- Lower half of a wafer box: holds a cassette, carries the lid, stacks. 30,000 a year.
- Datum: standing plane z 0, plan centre; x across, y along.
- Cassette: feet at z 5, 57.6 × 142 mm outside. Flanks rise at 40°, 64.3 from an axis at z 81, where it is 130 wide, to y ±61; then 57.9 and 110, to y ±71.7. Walls lean out 0.5°. It lifts straight out.
- Lid groove: 4 wide, centreline 152 × 161, corner radius 16.5. Its seal hangs to z 142 and needs pushing up 0.8. Lid edge at z 140.4 may sink 0.4.
- Lid tabs: inner faces y ±82.5, 65 wide; windows 5.6 wide at x ±27.5, sills z 130. Fingertips reach behind.
- Lid below: lugs 2 wide, 2 high at x ±46.5, y ±74; flat band y 70 to 76.
- Loads: 30 N stack; 60 N up per window.
- Clean, washed at 50 °C.

The body must locate a cassette, seal and latch, all in one clean piece. I mould it in natural PP with 2 mm walls. The tub follows the cassette with 0.6 mm of play at sides and ends.

A tongue 3 mm wide and 2.8 mm high stands on the shoulder at z 140. Its top at 142.8 gives the seal its 0.8 mm, and the shoulder stops the lid after 0.4 mm. A hollow skirt from z 105 up keeps the rim straight.

Each end has a recess with two catches, 4.4 mm wide and reaching out 1.4 mm. Their undersides are square, to hold, and their tops slope at 20 degrees, to spread the tab. At 60 N the 4.65 mm high root sees 60 / (4.4 × 4.65) = 3 MPa in shear. A 42 mm pocket lets fingertips in.

The end walls run down as legs 2.1 mm thick at the foot, with notches 2.2 mm high that clear the lugs. Two slides form the recesses; the rest draws straight.

The part in CadQuery (millimetres):

```python
"""Body."""

from math import cos, radians, tan
import cadquery as cq

WALL, RIB, DRAFT = 2, 1.4, 0.5
SLOPE = tan(radians(DRAFT))
WAFER_R = 62.5
WAFER_Z = 81
SLOTS = 25
PITCH = 4.76
FIRST_SLOT = 14.53
SLOT_SPAN = 126.4
SLOT_YS = [(i - (SLOTS - 1) / 2) * PITCH for i in range(SLOTS)]
SEAT_ANGLE, KNEE_R, FOOT_X, END_STEP = 40, 40, 27, 10
CASSETTE_WALL = 1.8
RIBBED_Y = 60.6
WIDTH, LENGTH, CORNER_R = 161, 174, 21
FLOOR_Z, SKIRT_Z, SHOULDER_Z, RIM_Z = 5, 105, 136, 140
FOOT_Y = SLOT_YS[-1] + FIRST_SLOT - (WAFER_Z - FLOOR_Z) * SLOPE  # the cassette's ends, at the floor
SIDE_PLAY, END_PLAY = 0.6, 0.6
ROOM_Y = FOOT_Y + END_PLAY
MOUTH_W, MOUTH_R, LEDGE_Z = 144, 5.5, 120
LEG_W, LEG_T, LEG_R = 129, 2.1, 8
NOTCH_X, NOTCH_W, NOTCH_H = 46.5, 7, 2.2
RECESS_W, POCKET_W, POCKET_Z, GUARD_X, WEB_X = 90, 42, 107.5, 35.5, 58.5
RIM_W, RIM_L, RIM_R = 159, 168, 20
LIP_T = 1.5
GROOVE_W = 4
SEAL = LIP_T + GROOVE_W / 2
TONGUE_T = 3
TONGUE_H = 2.8
TAB_PLAY = 0.2
TAB_Y = RIM_L / 2 - LIP_T
RECESS_Y = TAB_Y - TAB_PLAY
CATCH_X, CATCH_Z, CATCH_W = 27.5, 130, 4.4
CATCH_OUT, CATCH_LAND, CATCH_RAMP = 1.4, 0.8, 20


def block(width, length, radius, z0, z1, taper=DRAFT):
    """A rounded block of these sizes at z0, which narrows by its draft toward z1."""
    outline = cq.Sketch().rect(width, length).vertices().fillet(radius)
    solid = cq.Workplane("XY").placeSketch(outline).extrude(abs(z1 - z0), taper=taper)
    if z1 < z0:
        solid = solid.rotate((0, 0, 0), (1, 0, 0), 180)
    return solid.translate((0, 0, z0))


def rim(inset, z0, z1, taper=DRAFT):
    """A block whose outline runs parallel to the rim."""
    return block(RIM_W - 2 * inset, RIM_L - 2 * inset, RIM_R - inset, z0, z1, taper)


def ring(inset, width, z0, z1, taper):
    """A tongue, ridge or groove that runs round the rim."""
    inner = rim(inset + width - (z1 - z0) * tan(radians(taper)), z1, z0, taper)
    return rim(inset, z0, z1, taper).cut(inner)


def flank(grow, narrow, bottom, top):
    """Foot, throat, knee and top of a side wall that lies `grow` outside the slot bottoms, moved in by `narrow`."""
    rise = tan(radians(SEAT_ANGLE))
    apex = WAFER_Z - (WAFER_R + grow) / cos(radians(SEAT_ANGLE)) + narrow * rise
    foot = FOOT_X + grow - FLOOR_Z * SLOPE
    side = SLOT_SPAN / 2 + grow - narrow - WAFER_Z * SLOPE
    throat, knee = ((apex + x * rise) / (1 - SLOPE * rise) for x in (foot, side))
    return [(x + z * SLOPE, z) for x, z in ((foot, bottom), (foot, throat), (side, knee), (side, top))]


def trough(grow, narrow, half_length, bottom, top, keel_r):
    """The keeled form that cassette and tub share; half_length holds at the floor."""
    side = flank(grow, narrow, bottom, top)
    section = (
        cq.Sketch()
        .polygon([*side, *[(-x, z) for x, z in reversed(side)], side[0]])
        .vertices(">>Y[-2]")
        .fillet(KNEE_R + grow)
        .reset()
        .vertices("<Y or >>Y[1]")
        .fillet(keel_r)
        .reset()
    )
    low, high = ((half_length + (z - FLOOR_Z) * SLOPE, z) for z in (0, 2 * top))
    ends = (
        cq.Workplane("YZ", origin=(-WIDTH / 2, 0, 0))
        .polyline([low, high, (-high[0], high[1]), (-low[0], low[1])])
        .close()
        .extrude(WIDTH)
    )
    return (
        cq.Workplane("XZ", origin=(0, LENGTH / 2, 0))
        .placeSketch(section)
        .extrude(LENGTH)
        .intersect(ends)
        .faces("<Y or >Y")
        .edges("not >Z")
        .fillet(keel_r - 0.2)
    )


def tub(wall):
    """The room for the cassette, grown by `wall`: a belly, a narrower bay at each end, and a wide mouth."""
    grow = CASSETTE_WALL + SIDE_PLAY + wall
    mouth_l = 2 * (ROOM_Y + wall + (RIM_Z - FLOOR_Z) * SLOPE)
    belly, bay = (
        trough(grow, narrow, y + wall, FLOOR_Z - wall, RIM_Z, keel_r=0.5 + wall)
        for narrow, y in ((0, RIBBED_Y + SIDE_PLAY), (END_STEP, ROOM_Y))
    )
    mouth = block(MOUTH_W + 2 * wall, mouth_l, MOUTH_R + wall, RIM_Z, LEDGE_Z - wall)
    return belly.union(bay).union(mouth)


def skirt():
    """The hollow band round the mouth, with a latch recess at each end."""
    deck, middle, root = RIM_Z - WALL, (POCKET_Z + RIM_Z) / 2, WALL + (RIM_Z - SKIRT_Z) * SLOPE

    hollow = block(WIDTH - 2 * WALL, LENGTH - 2 * WALL, CORNER_R - WALL, SKIRT_Z, SHOULDER_Z - WALL)
    hollow = hollow.union(rim(WALL, SHOULDER_Z - WALL, deck))
    # walls behind the recess and round the finger pocket
    recess_wall = block(RECESS_W + 2 * root, LENGTH - 2 * (RECESS_Y - root), 1, RIM_Z, SKIRT_Z)
    pocket_wall = block(POCKET_W + 2 * root, LENGTH - 2 * ROOM_Y, 1, RIM_Z, SKIRT_Z)
    web = block(RIB, LENGTH - 2 * ROOM_Y, 0.5, RIM_Z, SKIRT_Z)
    for y in (-LENGTH / 2, LENGTH / 2):
        hollow = hollow.cut(recess_wall.translate((0, y, 0))).cut(pocket_wall.translate((0, y, 0)))
        for x in (-WEB_X, WEB_X):  # webs
            hollow = hollow.cut(web.translate((x, y, 0)))

    # finger pocket, halved by a rib, and the notch under its floor
    pocket_x = (POCKET_W + RIB) / 4
    pocket = (
        cq.Sketch()
        .push([(middle, -pocket_x), (middle, pocket_x)])
        .rect(RIM_Z - POCKET_Z - 2 * WALL, (POCKET_W - RIB) / 2)
        .reset()
        .push([(SKIRT_Z, 0)])
        .rect(2 * (POCKET_Z - SKIRT_Z), POCKET_W - WALL)
        .reset()
        .vertices()
        .fillet(1)
        .reset()
    )
    depth = LENGTH / 2 - RECESS_Y
    back_w = RECESS_W - 2 * depth / tan(radians(87))
    opening = (
        cq.Workplane("XY", origin=(0, 0, SKIRT_Z))
        .polyline([
            (-RECESS_W / 2, -LENGTH / 2),
            (RECESS_W / 2, -LENGTH / 2),
            (back_w / 2, -RECESS_Y),
            (-back_w / 2, -RECESS_Y),
        ])
        .close()
        .extrude(RIM_Z - SKIRT_Z)
    )
    recess = (
        cq.Workplane("ZX", origin=(0, -RECESS_Y, 0))
        .placeSketch(pocket)
        .extrude(RECESS_Y - ROOM_Y, taper=1)
        .union(opening)
    )

    keeper = (  # guard ribs
        cq.Workplane("XZ", origin=(0, -RECESS_Y, 0))
        .pushPoints([(-GUARD_X, (SKIRT_Z + deck) / 2), (GUARD_X, (SKIRT_Z + deck) / 2)])
        .rect(WALL, deck - SKIRT_Z)
        .extrude(depth, taper=2)
    )
    for x in (-CATCH_X, CATCH_X):  # catches
        keeper = keeper.union(
            cq.Workplane("YZ", origin=(x - CATCH_W / 2, -RECESS_Y, CATCH_Z))
            .polyline([
                (0, 0),
                (0, CATCH_LAND + CATCH_OUT / tan(radians(CATCH_RAMP))),
                (-CATCH_OUT, CATCH_LAND),
                (-CATCH_OUT, 0),
            ])
            .close()
            .extrude(CATCH_W)
        )

    band = (
        block(WIDTH, LENGTH, CORNER_R, SKIRT_Z, SHOULDER_Z)
        .edges(">Z")
        .fillet(0.5)
        .union(rim(0, SHOULDER_Z, RIM_Z))
        .cut(hollow)
    )
    for turn in (0, 180):
        band = band.cut(recess.rotate((0, 0, 0), (0, 0, 1), turn))
        band = band.union(keeper.rotate((0, 0, 0), (0, 0, 1), turn))
    return band


def leg():
    """An end wall's plate, with notches for the lugs of the box below."""
    height, foot_y = LEDGE_Z - WALL, ROOM_Y + WALL - FLOOR_Z * SLOPE - LEG_T / 2
    spread = height * SLOPE
    outline = (
        cq.Sketch()
        .polygon([
            (-LEG_W / 2, 0),
            (LEG_W / 2, 0),
            (LEG_W / 2 + spread, height),
            (-LEG_W / 2 - spread, height),
            (-LEG_W / 2, 0),
        ])
        .vertices("<Y")
        .fillet(LEG_R)
        .reset()
    )
    plate = cq.Workplane("XZ").placeSketch(outline).extrude(LENGTH / 2)

    notch_top = NOTCH_W / 2 - NOTCH_H / tan(radians(50))
    notch = (
        cq.Workplane("XZ")
        .polyline([(-NOTCH_W / 2, 0), (NOTCH_W / 2, 0), (notch_top, NOTCH_H), (-notch_top, NOTCH_H)])
        .close()
        .extrude(LENGTH / 2)
    )
    for x in (-NOTCH_X, 0, NOTCH_X):
        plate = plate.cut(notch.translate((x, 0, 0)))

    profile = (
        cq.Workplane("YZ", origin=(-WIDTH / 2, -foot_y, 0))
        .polyline([
            (-LEG_T / 2, 0),
            (LEG_T / 2, 0),
            (LEG_T / 2 + spread, height),
            (-LEG_T / 2 - spread, height),
        ])
        .close()
        .extrude(WIDTH)
    )
    return plate.intersect(profile)


plate = leg()
body = (
    skirt()
    .union(tub(WALL))
    .union(plate)
    .union(plate.rotate((0, 0, 0), (0, 0, 1), 180))
    .cut(tub(0))
    .union(ring(SEAL - TONGUE_T / 2, TONGUE_T, RIM_Z, RIM_Z + TONGUE_H, 2))  # sealing tongue
)

result = body
```
